Please design the rear cover of a controller that sits in a cabinet door, 500 a year. Datum: the middle of the door's cut-out, seen from behind; depths from the door's outer face.

The circuit board's rear is at depth 5.6. It gives off 6 W, carries 400 V sensing tracks, and needs 20 mm for its parts right of x = −55. M3 screws come through case and board to depth 12, at (−76, ±53), (13, ±53) and (97, ±10); the cover must clamp the board there. The case's skirt ends at depth 8.

Terminal rows along the board's long edges start at y = ±61.5 and stay free. Data sockets at (−94, 0), 12.5 × 31, and (−78, 3), 16 × 19, need plugs from behind.

Four clamps at y = ±43, 14 wide and with hooks 6.5 high, hook the cover's side walls between x = ±103.8 and ±107.4, at depth 15, with 125 N each on two 2 mm cheeks. The assembled controller enters the 218 × 159 cut-out from the front.

One moulding can hold everything this cover needs: bay, vents, bosses and clamp seats. PC-ABS V0 insulates the 400 V tracks and resists flame.

At 215 × 122 mm it passes the cut-out with 1.5 to spare at each side and stays 0.5 clear of the terminal rows. It runs from depth 8 to 30 with 2 mm walls, which leaves 22.4 over the board beside the bay.

Six bosses reach down to the board and clamp it; they take M3 inserts 6 mm long. Ribs tie the four near the long edges to the wall. A bay, 48 × 54 at its mouth, sinks to depth 10 so that plugs reach the data sockets. Fifty slots, 3.6 wide, along both long edges let heat out and keep fingers off.

At the clamps the wall grows to 3.5, less 0.1 for draft: 125 / (2 × 2 × 3.4) = 9 MPa under the cheeks.

Slots and clamp notches lean by 3°, so core and cavity form them without slides.

CAD program (FreeCAD, mm):

```python
"""Controller back."""

import math
import FreeCAD as App
import Part
from FreeCAD import Vector

DRAFT = 1  # half of it on bosses and ribs, and in the bores
ROOT_R = 0.6  # where walls and bosses meet the floor
SHUT_OFF = 3  # draft where core and cavity shut on each other
SKIRT_D = 8
CASE_RIB = 1.2
BACK, BACK_D, BACK_WALL, BAY, BAY_D, BAY_SLOPE = (215, 122), 30, 2, (48, 54), 10, 19
VENT, VENT_DEPTH, VENT_PITCH, VENT_COUNT = (3.6, 10), 8, 8.1, 25
BACK_BOSS = 7.4
INSERT_D = 4
BOARD_LEVEL = 4
BOARD_T = 1.6
CASE_SCREWS = [(x, s * y) for x, y in ((-76, 53), (13, 53), (97, 10)) for s in (-1, 1)]  # clear of the 400 V tracks
CLAMP_Y = 43
CLAMP_W = 14
CLAMP_SEAT = 15
CLAMP_WALL = 3.5
CLAMP_NOTCH = (CLAMP_W + 0.6, CLAMP_SEAT - SKIRT_D, CLAMP_WALL)  # wide at its roof, high and deep
DSUB_AT = (-94, 0)
RJ45_AT = (-78, 3)
UP = Vector(0, 0, 1)


def outline(points):
    """A face through corners (x, y, z)."""
    corners = [Vector(*p) for p in points]
    return Part.Face(Part.makePolygon(corners + corners[:1]))


def rectangle(size, z, r=0, at=(0, 0)):
    """The wire of a rectangle at height z, with corners rounded by r."""
    x, y = size[0] / 2 - r, size[1] / 2 - r
    corners = [Vector(at[0] + sx * x, at[1] + sy * y, z) for sx, sy in ((1, 1), (-1, 1), (-1, -1), (1, -1))]
    if not r:
        return Part.makePolygon(corners + corners[:1])
    arcs = [Part.makeCircle(r, c, UP, 90 * i, 90 * i + 90) for i, c in enumerate(corners)]
    edges = []
    for i, arc in enumerate(arcs):
        edges += [Part.makeLine(arcs[i - 1].Vertexes[-1].Point, arc.Vertexes[0].Point), arc]
    return Part.Wire(edges)


def pad(size, z0, z1, r=0, at=(0, 0), taper=0):
    """A rounded rectangle from z0 to z1, narrowing by the taper."""
    fall = abs(z1 - z0) * math.tan(math.radians(taper))
    end = rectangle(grown(size, -fall), z1, r - fall if r else 0, at)
    return Part.makeLoft([rectangle(size, z0, r, at), end], True, True)


def grown(size, by):
    return size[0] + 2 * by, size[1] + 2 * by


def drafted_block(size, z0, z1, r):
    """A block with flat drafted sides and conical corners, r at z0."""
    x, y = size[0] / 2 - r, size[1] / 2 - r  # the corners' axes
    r1 = r - (z1 - z0) * math.tan(math.radians(DRAFT))
    along = outline([(-x - r, -y, z0), (x + r, -y, z0), (x + r1, -y, z1), (-x - r1, -y, z1)]).extrude(Vector(0, 2 * y, 0))
    across = outline([(-x, -y - r, z0), (-x, y + r, z0), (-x, y + r1, z1), (-x, -y - r1, z1)]).extrude(Vector(2 * x, 0, 0))
    corners = []
    for turn, sx, sy in ((0, 1, 1), (90, -1, 1), (180, -1, -1), (270, 1, -1)):
        axis = Vector(sx * x, sy * y, z0)
        corners.append(Part.makeCone(r, r1, z1 - z0, axis, UP, 90).rotated(axis, UP, turn))
    return along.multiFuse([across] + corners).removeSplitter()


def drafted_boss(d, z0, z1, places, draft=DRAFT):
    """d across at z0, narrowing toward z1."""
    high = abs(z1 - z0)
    end_r = d / 2 - high * math.tan(math.radians(draft))
    return [Part.makeCone(d / 2, end_r, high, Vector(x, y, z0), Vector(0, 0, 1 if z1 > z0 else -1)) for x, y in places]


def rim_notch(wide, high, deep):
    """An opening in a moulding's wall, from the rim on z = 0 up to a roof so wide; the wall's outside faces +x at the origin. It leans on all sides, and so stands out of the wall as a wedge."""
    fall, lean = (high * math.tan(math.radians(angle)) for angle in (DRAFT, SHUT_OFF))
    y = wide + lean
    side = outline([(-deep - fall, -y, 0), (lean - fall, -y, 0), (-fall, -y, high), (-deep, -y, high)])
    x = deep + lean
    front = outline([(-x, -wide / 2 - lean, 0), (-x, wide / 2 + lean, 0), (-x, wide / 2, high), (-x, -wide / 2, high)])
    return side.extrude(Vector(0, 2 * y, 0)).common(front.extrude(Vector(2 * x, 0, 0)))


def back_form(inset=0):
    """The back as a solid, less the bay of the data sockets; with an inset, the room inside."""
    top = BACK_D - inset
    form = drafted_block(grown(BACK, -inset), SKIRT_D, top, 3.5 - inset)
    fall = (BACK_D - BAY_D + inset) * math.tan(math.radians(BAY_SLOPE))
    sections = []
    for level, by in ((BACK_D, inset), (BAY_D - inset, inset - fall)):
        sections.append(rectangle(grown((2 * BAY[0], BAY[1]), by), level, 1.5 + inset, (-BACK[0] / 2, 0)))
    form = form.cut(Part.makeLoft(sections, True))
    edges = [e for e in form.Edges if abs(e.CenterOfMass.z - top) < 0.001]
    return form.makeFillet(BACK_WALL + ROOT_R - inset, edges)


def back_vents():
    """Along both long edges."""
    places = [((i - (VENT_COUNT - 1) / 2) * VENT_PITCH, s * BACK[1] / 2) for i in range(VENT_COUNT) for s in (-1, 1)]
    return [pad(VENT, BACK_D, BACK_D - VENT_DEPTH, at=at, taper=SHUT_OFF) for at in places]


def clamp_notches():
    notch = rim_notch(*CLAMP_NOTCH)
    return [notch.translated(Vector(BACK[0] / 2, s * CLAMP_Y, SKIRT_D)).rotated(Vector(0, 0, 0), UP, turn) for turn in (0, 180) for s in (-1, 1)]


outside, room, floor = back_form(), back_form(BACK_WALL), BACK_D - BACK_WALL
half_room = room.common(Part.makeBox(BACK[0], BACK[1] / 2, BACK_D, Vector(-BACK[0] / 2, -BACK[1] / 2, 0)))
room = half_room.fuse(half_room.mirror(Vector(0, 0, 0), Vector(0, 1, 0))).removeSplitter()
back = outside.cut(room)
back = back.cut(pad((15.5, 33), BAY_D, BAY_D - BACK_WALL, 1, DSUB_AT, DRAFT))
back = back.cut(pad((20, 21), BAY_D, BAY_D - BACK_WALL, 1, RJ45_AT, DRAFT))
back = back.multiFuse(drafted_boss(BACK_BOSS, floor, BOARD_LEVEL + BOARD_T, CASE_SCREWS, DRAFT / 2)).removeSplitter()
roots = [
    e for e in back.Edges
    if abs(e.CenterOfMass.z - floor) < 0.1 and isinstance(e.Curve, Part.Circle) and abs(e.Curve.Radius - BACK_BOSS / 2) < 0.001
]
back = back.makeFillet(ROOT_R, roots)
ribs = []
for x, y in CASE_SCREWS[:4]:  # ribs tie the outer bosses to the wall
    ribs.append(pad((CASE_RIB, 5), floor + 0.5, SKIRT_D, at=(x, math.copysign(BACK[1] / 2 - 3.5, y)), taper=DRAFT / 2))
back = back.multiFuse(ribs).removeSplitter()
back = back.cut(drafted_boss(INSERT_D, BOARD_LEVEL + BOARD_T, floor, CASE_SCREWS, DRAFT / 2))
back = back.cut(back_vents())
seats = []
for side, y in [(side, s * CLAMP_Y) for side in (-1, 1) for s in (-1, 1)]:  # the wall is thicker over the clamps' notches
    seats.append(pad((2, CLAMP_W + 2), CLAMP_SEAT, floor + 0.5, at=(side * (BACK[0] / 2 - CLAMP_WALL + 1), y), taper=-DRAFT))
back = back.multiFuse(seats).removeSplitter()
back = back.cut(clamp_notches()).removeSplitter()

result = back
Part.show(result)
```
